At the far end of a cold plate, coolant leaves one flat aluminium tube and must return through a second beside it. With the datum midway between them on this part's front face, the tubes are centred at ±34 mm, each 48 x 8.4 mm with round ends and seven 4 mm bores across the middle 40 mm, and they enter 6 mm to be furnace brazed. Hot metal lies 7.5 mm above and below the tubes' mid-plane and must not be touched, and a foam wall stands 25 mm behind the datum face; flow is 3 L/min of inhibited water or glycol, test pressure 1.5 bar, and the yearly need is 1,200.

This is a manifold with two sockets and one hidden passage, so I mill it from a 6061 bar, 132 x 13 x 24 mm. The 13 mm thickness leaves 1 mm of air to the hot metal on each side.

Each socket is 48.2 x 8.6 mm, which gives the braze a gap of 0.1 mm a side. Below it the pocket narrows to 44 x 6 mm. The step stops the tube at 6 mm, and the chamber still uncovers all seven bores.

One 8.2 mm hole, drilled 88 mm in from one end, joins the two chambers. Its 53 mm² keeps the water near 1 m/s. At least 2.2 mm of wall remains beside the sockets and 2.4 mm beside the hole. The open end of the hole is left long enough for a plug brazed in with the tubes.

The model, in CadQuery:

```python
"""Return header, drawn with its front face up at z = 0; above and below in the brief are +y and -y here."""

import cadquery as cq

ROW = 34
FLAT_W = 48
FLAT_T = 8
HEADER_H = 24
HEADER_T = 13
RETURN_L = 132
SOCKET, CHAMBER, BRAZE_GAP = 6, (44, 6, 14), 0.2  # the gap of both sides together
RAW_T = FLAT_T + 0.4
CROSS_D = 8
CROSS_Z = 12
CROSS_L = 88


def drill(d, depth):
    """A drill with its tip, going in from the +x end."""
    return (
        cq.Workplane("XZ", origin=(RETURN_L / 2, 0, -CROSS_Z))
        .polyline([(0, 0), (0, d / 2), (-depth, d / 2), (-depth - 0.3 * d, 0)])
        .close()
        .revolve(360, (0, 0, 0), (1, 0, 0))
    )


def header(length, sockets):
    body = cq.Workplane("XY", origin=(0, 0, -HEADER_H)).box(
        length, HEADER_T, HEADER_H, centered=(True, True, False)
    )
    for long, wide, deep in ((FLAT_W + BRAZE_GAP, RAW_T + BRAZE_GAP, SOCKET), CHAMBER):
        pockets = (
            cq.Workplane("XY")
            .pushPoints([(x, 0) for x in sockets])
            .slot2D(long, wide)
            .extrude(-deep)
        )
        body = body.cut(pockets)
    return body


result = header(RETURN_L, [-ROW, ROW]).cut(drill(CROSS_D + BRAZE_GAP, CROSS_L))
```
